On the leg of a handlebar, a 25 mm tube, a sliding grip hangs from a load cell that reads the operator's push up or down. This part fixes the cell to the tube and covers it. The cell is 47 × 12 × 6 mm and lies crosswise, its middle 22 mm behind the tube's axis. An M4 screw holds its fixed end, 19 mm to one side, with 5 mm spacers above and below the cell. Under it moves the grip's 76 mm round plate, 3 mm thick. An M4 stop screw at −29, 6 mm takes pushes beyond the cell's 49 N. An M8 dog-point screw enters a hole in the tube from behind. A hand sensor (18.6 × 10 × 15 mm) and an M12 cable gland also need a place. 12 a year.

Everything here sits round a tube, so the part is a turned cup in 6061-T6, drilled in a jig and powder coated black. The tube's bore and the tapped holes are masked first: at 0.06 to 0.1 mm a side, the coat would take most or all of the bore's 0.2 mm play on the tube.

The cell's corners reach 36.6 mm from the axis, and the moving plate 38 mm. A 78 mm bore clears both, and a 3 mm wall makes the outside 84 mm.

The roof is 13.5 mm thick because the M8 screw runs through it sideways, with 3 mm of metal above the thread and 2.5 mm below. The same roof takes the cell's screw and the stop screw, so overload goes straight into the tube.

Below the roof, spacers, cell and plate take 19 mm. The skirt goes 7.5 mm further, to a total height of 40 mm, and shields the gap round the plate. The sensor and the gland have their holes in the skirt.

The part in build123d (millimetres):

```python
"""Grip collar. The origin is on the tube's axis at the top of the roof; +y is behind the tube, +x the side of the cell's fixed end."""

import math
from build123d import *

CLEAR = {2.5: 2.9, 3: 3.4, 4: 4.5, 5: 5.5, 6: 6.6, 8: 9, 10: 11, 12: 12.5}  # clearance hole for each metric screw size
DOWN = (0, 0, -1)
FRONT = (0, -1, 0)
BASE = (Align.CENTER, Align.CENTER, Align.MIN)
TUBE_D = 25
COLLAR_D = 84
COLLAR_H = 40
COLLAR_BORE = 78
COLLAR_ROOF = 13.5
CELL_Y = 22
CELL_PITCH = 38
COLLAR_GLAND_ANGLE = 195
COLLAR_GLAND_Z = -21.5
SET_SCREW_Z = -7
SENSOR_ANGLE = -70
SENSOR_SCREW_Z = -25
GRIP_STOP_AT = (-29, 6)
COLLAR_PROFILE = [(TUBE_D / 2 + 0.1, 0), (COLLAR_D / 2 - 1.5, 0), (COLLAR_D / 2, -1.5), (COLLAR_D / 2, 1 - COLLAR_H), (COLLAR_D / 2 - 1, -COLLAR_H), (COLLAR_BORE / 2, -COLLAR_H),
                  (COLLAR_BORE / 2, -COLLAR_ROOF), (TUBE_D / 2 + 0.1, -COLLAR_ROOF)]


def polar(r, angle, z=0):
    return (r * math.cos(math.radians(angle)), r * math.sin(math.radians(angle)), z)


def facing(point, way):
    return Plane(point, z_dir=way).location


def holes(points, way, d, depth):
    with Locations(*[facing(p, way) for p in points]):
        Cylinder(d / 2, depth, align=BASE, mode=Mode.SUBTRACT)


def turned(profile):
    with BuildSketch(Plane.XZ) as half:
        Polygon(*profile, align=None)
    revolve(half.sketch, Axis.Z)


CELL_FIXED = (CELL_PITCH / 2, CELL_Y)
SENSOR_SCREW_AT = polar(COLLAR_D / 2, SENSOR_ANGLE, SENSOR_SCREW_Z)

with BuildPart() as collar:
    turned(COLLAR_PROFILE)
    holes([(*CELL_FIXED, 0)], DOWN, CLEAR[4], COLLAR_ROOF)
    holes([(*GRIP_STOP_AT, 0)], DOWN, 4, COLLAR_ROOF)
    holes([(0, COLLAR_D / 2, SET_SCREW_Z)], FRONT, 8, COLLAR_D / 2)
    holes([SENSOR_SCREW_AT], polar(-1, SENSOR_ANGLE), CLEAR[3], 6)
    holes([polar(COLLAR_D / 2, COLLAR_GLAND_ANGLE, COLLAR_GLAND_Z)], polar(-1, COLLAR_GLAND_ANGLE), 12, 6)

result = collar.part
```
